Cover for the drive board on the rear of a test rig's plate; two a year, dry room. Heights from the bench; x to the left from the shaft's axis; depth behind the plate.

- Plate: M3 threads at x ±36.5, heights 10 and 146.
- Board: 79 × 131 mm, top edge at 148.5, rear face at depth 11.6. It carries an RJ45 jack, 15.3 × 13.3 mm, at x −21, mouth upward at 152, and a 2 mm light at x −31.
- From above: snap-in inlet 12 × 21 mm (x 29.5, depth 29, 3 mm wall); M12 gland (x −25, depth 50).
- From the left, at depth 52, heights 22, 60 and 80: leads with plugs already on, in relief bushes, 12 mm with 10.8 mm flats, for walls up to 2.4 mm.
- Two thin leads enter at height 76 and twist by 207 degrees; their plugs mustn't feel it.
- Lid behind, with four 2.9 mm tapping screws.

The motor ends at depth 88.

Openings in three directions and inner seats would take many set-ups to mill, and two a year pay for no mould. I print the box from PA12 powder, which needs no supports inside.

It is 86 × 148 × 63 mm with 3 mm walls, which leaves 80 mm for the 79 mm board. Its top is level with the jack's mouth, so a finger reaches the plug's latch. For that the box goes on about 4 mm high and drops over the jack; the opening has 0.4 mm of play all round.

The wall is thinned to 2 mm from inside at the gland and the relief bushes. From each bush's seat a 6.4 mm slot runs to the open rim, so a lead is laid in with its plug on. A saddle on the right wall takes a tie round the two twisting leads, ahead of their plugs.

Lugs 5 mm thick take the M3 screws, and 12 mm bosses the lid's. On the left the upper wall, only 2 mm thick, leans in by 19 degrees under an overhanging top.

CAD program (FreeCAD, mm):

```python
"""Box. x runs to the left from the shaft's axis, y up from the box's mid-height, 78 mm above the bench, and z to the rear from the plate."""

import math
import FreeCAD as App
import Part
from FreeCAD import Vector

CLEAR = {3: 3.4, 4: 4.5, 5: 5.5}
PLATE_H = 152
TIE_W = 2.5
SADDLE_W, SADDLE_L, SADDLE_H, SADDLE_WAY = 8, 7, 4, 1.5
SADDLE_Z, SADDLE_BEHIND = 69, 50  # height above the bench, and how far behind the plate
BOX_W = 86
BOX_D = 63
BOX_R = 4
BOX_H, BOX_WALL = 148, 3
BOX_Z = PLATE_H - BOX_H / 2
OVERHANG_T, OVERHANG_LEAN = 5, 19  # the top overhangs on the left, where the wall leans in under it
OVERHANG_WALL, SHELF_AT = 2, BOX_H / 2 + 6  # a shelf at 45 degrees leads back to the full width
BOX_SCREWS = (73, BOX_H - 12)
LUG_W, LUG_T = 7, 5
LID_BOSS_L = 12
LID_PILOT = 2.3
FIT = 0.4
LID_SCREW_DROP = 32
LID_SCREWS = [(s * BOX_SCREWS[0] / 2, -LID_SCREW_DROP) for s in (1, -1)] + [(0, s * (BOX_H / 2 - BOX_WALL - LUG_W / 2)) for s in (1, -1)]
INLET_AT = (29.5, 29)
INLET_W = 12
INLET_L = 21
JACK_X = -21
JACK_W = 15.3
JACK_H = 13.3
LIGHT_X, LIGHT_D = -31, 2
GRIP_HOLE = 12
GRIP_FLATS = 10.8
GRIP_CORD = 6
GRIP_SPOT = 17
ENTRIES = {"Phase": 22, "Reader": 60, "Encoder": 80}  # heights at which the leads enter
ENTRY_BEHIND = 52  # behind the plate
ENTRY_SLOT = GRIP_CORD + FIT  # from each bush's seat to the rim: a lead is laid in with its plug on
GLAND_AT = (-25, 50)
GLAND_HOLE, GLAND_PANEL, GLAND_SPOT = 12.4, 2, 22
BOARD_T = 1.6
PILLAR_L = 10
SADDLE_FACE = BOX_WALL + SADDLE_H - BOX_W / 2


def square_of(across, along=None):
    return [(a * across / 2, b * (along or across) / 2) for a, b in ((1, 1), (-1, 1), (-1, -1), (1, -1))]


def on_top(x, z):
    """A place on the box's top wall."""
    return Vector(x, BOX_H / 2, z)


def on_side(name):
    """The place on the box's left wall where a lead enters."""
    return Vector(BOX_W / 2, ENTRIES[name] - BOX_Z, ENTRY_BEHIND)


def prism(points, along):
    """A polygon, extruded."""
    return Part.Face(Part.makePolygon(points + points[:1])).extrude(along)


def rounded_block(width, height, radius, deep):
    """A block centred on the z axis, with its upright edges rounded."""
    block = Part.makeBox(width, height, deep, Vector(-width / 2, -height / 2, 0))
    return block.makeFillet(radius, [e for e in block.Edges if e.BoundBox.ZLength > deep / 2])


def slot_block(between, width, deep):
    """A slot along x, centred on the z axis."""
    a, r = between / 2, width / 2
    outline = [
        Part.LineSegment(Vector(-a, -r, 0), Vector(a, -r, 0)),
        Part.Arc(Vector(a, -r, 0), Vector(a + r, 0, 0), Vector(a, r, 0)),
        Part.LineSegment(Vector(a, r, 0), Vector(-a, r, 0)),
        Part.Arc(Vector(-a, r, 0), Vector(-a - r, 0, 0), Vector(-a, -r, 0)),
    ]
    return Part.Face(Part.Wire([c.toShape() for c in outline])).extrude(Vector(0, 0, deep))


def under_overhang(grown=0):
    """The room left free under the top's left edge."""
    lean, shelf = math.radians(OVERHANG_LEAN), SHELF_AT - grown * math.sqrt(2)
    wall = [Vector(BOX_W / 2 - grown / math.cos(lean) - (BOX_H / 2 - OVERHANG_T - y) * math.tan(lean), y, 0) for y in (BOX_H / 2, -BOX_H / 2)]
    room = prism(wall + [Vector(BOX_W, -BOX_H / 2, 0), Vector(BOX_W, BOX_H / 2, 0)], Vector(0, 0, BOX_H))
    behind_shelf = prism([Vector(0, shelf, 0), Vector(0, shelf, BOX_H), Vector(0, shelf - BOX_H, BOX_H)], Vector(BOX_W, 0, 0))
    return room.common(behind_shelf)


def box_inside(inset, deep):
    """The box's hollow up to that depth, set in from its walls."""
    hollow = rounded_block(BOX_W - 2 * (BOX_WALL + inset), BOX_H - 2 * (BOX_WALL + inset), BOX_R - BOX_WALL, deep)
    return hollow.cut(under_overhang(OVERHANG_WALL + inset))


def top_hole(diameter, x, z, deep=BOX_WALL):
    """A round hole in the top wall, that deep from inside."""
    return Part.makeCylinder(diameter / 2, deep, on_top(x, z) - Vector(0, BOX_WALL, 0), Vector(0, 1, 0))


def top_window(width, length, x, z):
    """A rectangular hole through the top wall."""
    return Part.makeBox(width, BOX_WALL, length, on_top(x, z) - Vector(width / 2, BOX_WALL, length / 2))


board_top = PILLAR_L + BOARD_T
box = rounded_block(BOX_W, BOX_H, BOX_R, BOX_D)
box = box.cut(under_overhang()).cut(box_inside(0, BOX_D))

added = []
for x, y in square_of(BOX_SCREWS[0] + 2, BOX_SCREWS[1] + 1):  # lugs for the screws into the plate
    added.append(rounded_block(LUG_W + 1, LUG_W, 2, LUG_T).translated(Vector(x, y, 0)))
for x, y in LID_SCREWS:  # bosses for the lid
    boss = slot_block(2, LUG_W, LID_BOSS_L)
    if x:
        at = Vector(x + math.copysign(1, x), y, BOX_D - LID_BOSS_L)
    else:
        boss.rotate(Vector(0, 0, 0), Vector(0, 0, 1), 90)
        at = Vector(x, y + math.copysign(1, y), BOX_D - LID_BOSS_L)
    added.append(boss.translated(at))
saddle_y = SADDLE_Z - BOX_Z
saddle_corner = Vector(SADDLE_FACE - SADDLE_H, saddle_y - SADDLE_L / 2, SADDLE_BEHIND - SADDLE_W / 2)
added.append(Part.makeBox(SADDLE_H, SADDLE_L, SADDLE_W, saddle_corner))
box = box.fuse(added).removeSplitter()

holes = [Part.makeCylinder(CLEAR[3] / 2, LUG_T, Vector(x, y, 0)) for x, y in square_of(*BOX_SCREWS)]
holes += [Part.makeCylinder(LID_PILOT / 2, LID_BOSS_L, Vector(x, y, BOX_D - LID_BOSS_L)) for x, y in LID_SCREWS]
# the gland's hole, with the wall thinned from inside for its nut
holes.append(top_hole(GLAND_HOLE, *GLAND_AT))
holes.append(top_hole(GLAND_SPOT, *GLAND_AT, deep=BOX_WALL - GLAND_PANEL))
holes.append(top_hole(LIGHT_D, LIGHT_X, board_top + LIGHT_D / 2))
holes.append(top_window(INLET_W + FIT, INLET_L + FIT, *INLET_AT))
holes.append(top_window(JACK_W + 2 * FIT, JACK_H + 2 * FIT, JACK_X, board_top + JACK_H / 2))
# way of the tie
way = TIE_W + 2 * FIT
holes.append(Part.makeBox(SADDLE_WAY, way, SADDLE_W, Vector(SADDLE_FACE - SADDLE_H, saddle_y - way / 2, SADDLE_BEHIND - SADDLE_W / 2)))
for hole in holes:
    box = box.cut(hole)

for name in ENTRIES:  # seats of the strain relief bushes, thinned from inside
    inside = on_side(name) - Vector(BOX_WALL, 0, 0)
    seat = Part.makeCylinder(GRIP_HOLE / 2, BOX_WALL, inside, Vector(1, 0, 0))
    flats_l = GRIP_HOLE + 2
    seat = seat.common(Part.makeBox(BOX_WALL, GRIP_FLATS, flats_l, inside - Vector(0, GRIP_FLATS / 2, flats_l / 2)))
    slot = Part.makeBox(BOX_WALL, ENTRY_SLOT, BOX_D - ENTRY_BEHIND, inside - Vector(0, ENTRY_SLOT / 2, 0))
    spot = Part.makeCylinder(GRIP_SPOT / 2, BOX_WALL - GLAND_PANEL, inside, Vector(1, 0, 0))
    box = box.cut(seat.fuse(slot)).cut(spot)

result = box.removeSplitter()
Part.show(result)
```
